This plate carries the works of a wall clock with ornamental gears, and shows behind them. Datum: its rear face on the clock's axis, x right, y up, mm.

Twelve gears turn on ten shoulder screws, two of which carry a pair, at (±48.6, -81.7), (-84.9, -37.7), (-91.6, -1.3), (-80.8, 54.6), (81.7, -35.3), (95.1, 20.1), (65.2, 78.7), (2.1, 97.4) and (-53.3, 110.7). Each screw clamps a 7 mm washer, underside at z 6.5, with 200 N; its 2.3 mm thread reaches 6 mm below that.

The motor bolts behind: 6 mm collar at (0, -106.5), 2.9 mm screws at (6, -132.5) and (-28.5, -79.5).

The clock movement, 56.4 mm square with 6 mm corner radii, has its front at z 9, then a 1.5 mm rubber washer. Its 7.9 mm bushing clamps a disc with its underside at z 21. The dial rests at z 21, outside radius 147.

Six 2.9 mm screws hold the plate at radius 136.5, at 50, 130, 202.5, 251, 289 and 337.5°. Make 30,000 yearly.

One ABS moulding, black because it is the backdrop, fixes all the gear centres in one tool. The floor is 2.5 mm thick. A rim rises to 21 mm at a radius of about 151 mm, where it carries the dial out of sight.

Each gear screw has a seat 7 mm across and 4 mm high, the full width of its washer. Its bearing area is 34 mm², so 200 N gives 6 MPa. The 1.85 mm pilot runs through seat and floor, 6.5 mm in all, and has a tapered lead-in for the screw.

A 57 mm square pocket, open at the back, keeps the movement from turning with 0.6 mm of play. Its roof is at 13 mm. From there a sleeve round the bushing and a 50 mm ring rise to 21 mm: the sleeve takes the nut's clamp, and the ring keeps the disc level.

Plain 3.4 mm holes pass the motor's and the plate's screws. Seats, pocket and rim all lie along the mould's pull.

The model, in FreeCAD:

```python
"""Gear plate."""

import FreeCAD as App
import Part
from FreeCAD import Vector
from math import cos, radians, sin, tan

WALL = 2.5
THIN = 2
DRAFT = 1
PLATE_Z = 24
DIAL_Z = 45
SMALL_CLEAR = 3.4
GEAR_PILOT = 1.85
CASE_W = 56.4
CASE_CORNER = 6
CASE_Z = 33
BUSH_HOLE = 8.5
PAD_T = 1.5
MODULE = 1.6
SPREAD = 0.2
LARGE, MEDIUM, SMALL, PINION = 48, 34, 23, 20  # teeth
SEAT_D, SEAT_H, LEAD_IN_ANGLE = 7, 4, 30
THRUST_BORE = 2.4
DRIVE = Vector(0, -106.5, 0)
TRAIN = {  # place on the dial: wheel, its driver, direction from the driver
    "seven": (LARGE, "six", 153), "eight": (SMALL, "seven", 129.5), "nine": (SMALL, "eight", 100.5),
    "ten": (LARGE, "nine", 79), "five": (LARGE, "six", 27), "four": (SMALL, "five", 54.5),
    "three": (LARGE, "four", 76.5), "one": (MEDIUM, "three", 117), "twelve": (LARGE, "one", 163.5),
    "eleven": (SMALL, "twelve", 166.5)}
PLATE_R, PLATE_SCREW_R = 152, 136.5
PLATE_SCREW_ANGLES = (50, 130, 202.5, 251, 289, 337.5)
POCKET_W, POCKET_H, DISC_SEAT_D = CASE_W + 0.6, CASE_Z + PAD_T - PLATE_Z, 50
MOTOR_SCREWS = (Vector(6, -26, 0), Vector(-28.5, 27, 0))
MOTOR_COLLAR_D = 6


def polar(r, angle):
    return Vector(r * cos(radians(angle)), r * sin(radians(angle)), 0)


def lay_out_train():
    """Centre and wheel of each gear."""
    gears = {"six": (DRIVE, PINION)}
    for name, (wheel, driver, way) in TRAIN.items():
        centre, driver_teeth = gears[driver]
        distance = MODULE * (driver_teeth + wheel) / 2 + SPREAD
        gears[name] = (centre + polar(distance, way), wheel)
    return gears


GEARS = lay_out_train()
PLATE_SCREWS = [polar(PLATE_SCREW_R, angle) for angle in PLATE_SCREW_ANGLES]


def disc(radius, bottom, top, rounding):
    """A disc that widens upward, with a rounded bottom edge."""
    cone = Part.makeCone(radius, radius + 0.5, top - bottom, Vector(0, 0, bottom))
    edges = [edge for edge in cone.Edges if edge.BoundBox.ZMax < bottom + 0.1]
    return cone.makeFillet(rounding, edges)


def recess(width, corner, bottom, top):
    """A drafted square block with round corners that widens downward from its top."""
    c = width / 2 - corner  # the corner axes stay upright
    wide = corner + (top - bottom) * tan(radians(DRAFT))
    outline = Part.makePolygon([
        Vector(-c - wide, -c, bottom), Vector(c + wide, -c, bottom),
        Vector(c + corner, -c, top), Vector(-c - corner, -c, top),
        Vector(-c - wide, -c, bottom)])
    bar = Part.Face(outline).extrude(Vector(0, 2 * c, 0))
    quarter = Part.makeCone(wide, corner, top - bottom, Vector(c, c, bottom), Vector(0, 0, 1), 90)
    origin, axis = Vector(0, 0, 0), Vector(0, 0, 1)
    pieces = [bar.rotated(origin, axis, 90)]
    pieces += [quarter.rotated(origin, axis, angle) for angle in (0, 90, 180, 270)]
    return bar.multiFuse(pieces).removeSplitter()


height, roof = DIAL_Z - PLATE_Z, POCKET_H + WALL
centres = [GEARS[name][0] for name in TRAIN]

# floor and the rim that carries the dial
plate = disc(PLATE_R, 0, height, 2 * WALL).cut(disc(PLATE_R - THIN, WALL, height, WALL))

# pocket for the movement, with a sleeve and a ring under the disc
plate = plate.fuse(recess(POCKET_W + 2 * WALL, CASE_CORNER + WALL, WALL / 2, roof))
plate = plate.cut(recess(POCKET_W, CASE_CORNER, -1, POCKET_H))
lean = (height - roof) * tan(radians(DRAFT))
for middle in (DISC_SEAT_D / 2, BUSH_HOLE / 2 + THIN / 2):
    outer, inner = middle + THIN / 2, middle - THIN / 2
    ring = Part.makeCone(outer, outer - lean, height - roof, Vector(0, 0, roof)).cut(
        Part.makeCone(inner, inner + lean, height - roof, Vector(0, 0, roof)))
    plate = plate.fuse(ring)
plate = plate.cut(Part.makeCylinder(BUSH_HOLE / 2, roof))

# seats for the gears' thrust washers, with a lead-in to each pilot hole
seat_top = WALL + SEAT_H
lead_in = (THRUST_BORE - GEAR_PILOT) / 2 / tan(radians(LEAD_IN_ANGLE / 2))
seats, holes = [], []
for centre in centres:
    seats.append(Part.makeCone(SEAT_D / 2 + 0.1, SEAT_D / 2, SEAT_H, centre + Vector(0, 0, WALL)))
    holes.append(Part.makeCylinder(GEAR_PILOT / 2, seat_top, centre))
    holes.append(Part.makeCone(GEAR_PILOT / 2, THRUST_BORE / 2, lead_in,
                               centre + Vector(0, 0, seat_top - lead_in)))
for place in PLATE_SCREWS + [DRIVE + screw for screw in MOTOR_SCREWS]:
    holes.append(Part.makeCylinder(SMALL_CLEAR / 2, height, place))
holes.append(Part.makeCylinder((MOTOR_COLLAR_D + 0.2) / 2, height, DRIVE))
plate = plate.multiFuse(seats).cut(holes)

result = plate.removeSplitter()
Part.show(result)
```
